This blade planes the ends of PE and PP pipes, 200 to 500 mm, up to 3 % out of round, SDR 11 or thinner. One sits on each of two discs of 590 mm that turn at 31 rpm. Pipe ends may carry sand. A blade should have two lives.

The cutting edge passes the disc's axis at 59 mm and stands 0.2 mm proud. Distances along it count from the point nearest the axis. The seat runs from 28 mm to the rim and falls away behind the edge by 7 degrees. Its floor lies 4.3 mm under the edge, including a 0.3 mm shim, and its rear wall 24.2 mm behind it. Five M5 threads lie 12 mm behind the edge, at 44, 92, 160, 228 and 276 mm.

At stall on a 200 mm pipe, 350 N m acts at 69 mm: 5.1 kN. 300 a year.

Sand in the cut wears an edge quickly, so the blade is D2 tool steel. It is sawn from flat stock and drilled, then hardened; faces and bevels are ground afterwards, which removes any distortion.

It is 250 mm long, from 35 to 285 mm along the edge's line, and so sweeps diameters from 137 to 582 mm. The pipes need about 159 to 515.

For two lives, both long edges are bevelled at 45 degrees underneath. The five holes are symmetrical, so the blade can be turned end for end. With the seat's 7 degrees of clearance, a 45 degree wedge leaves 38 degrees of rake, which suits soft plastic.

The width is 24 mm, 0.2 short of the seat's rear wall, and the thickness 4 mm, which with the shim fills the seat. Countersunk holes keep the screw heads below the cut. At stall the two nearest screws share 5.1 kN: 2,550 / 14.2 mm² = 180 MPa in shear.

CAD program (OpenSCAD, mm):

```openscad
// Blade. Origin in the middle of its underside, 160 along the edge from the point nearest the disc's axis. Double edged: both long edges are bevelled underneath. On its sloping seat the spare edge lies 2.7 under the disc's face.

$fn = 96;

BLADE_L = 250;
BLADE_W = 24;
BLADE_T = 4;
BLADE_HOLES = [-116, -68, 0, 68, 116];

half = BLADE_W / 2;
eps = 0.01;


// A hole down from the origin; sink: the size of the ISO 10642 screw that lies flush in it.
module drill(d, depth, sink) {
    head = 1.12 * sink;
    cone = head - d / 2;

    translate([0, 0, -depth - eps])
        cylinder(d = d, h = depth + 2 * eps);
    translate([0, 0, -cone])
        cylinder(r1 = d / 2, r2 = head + eps, h = cone + eps);
}


difference() {
    rotate([90, 0, 90])
        linear_extrude(BLADE_L, center = true)
            polygon([[4 - half, 0], [half - 4, 0], [half, BLADE_T], [-half, BLADE_T]]);

    for (x = BLADE_HOLES)
        translate([x, 0, BLADE_T])
            drill(5.5, BLADE_T, sink = 5);
}
```
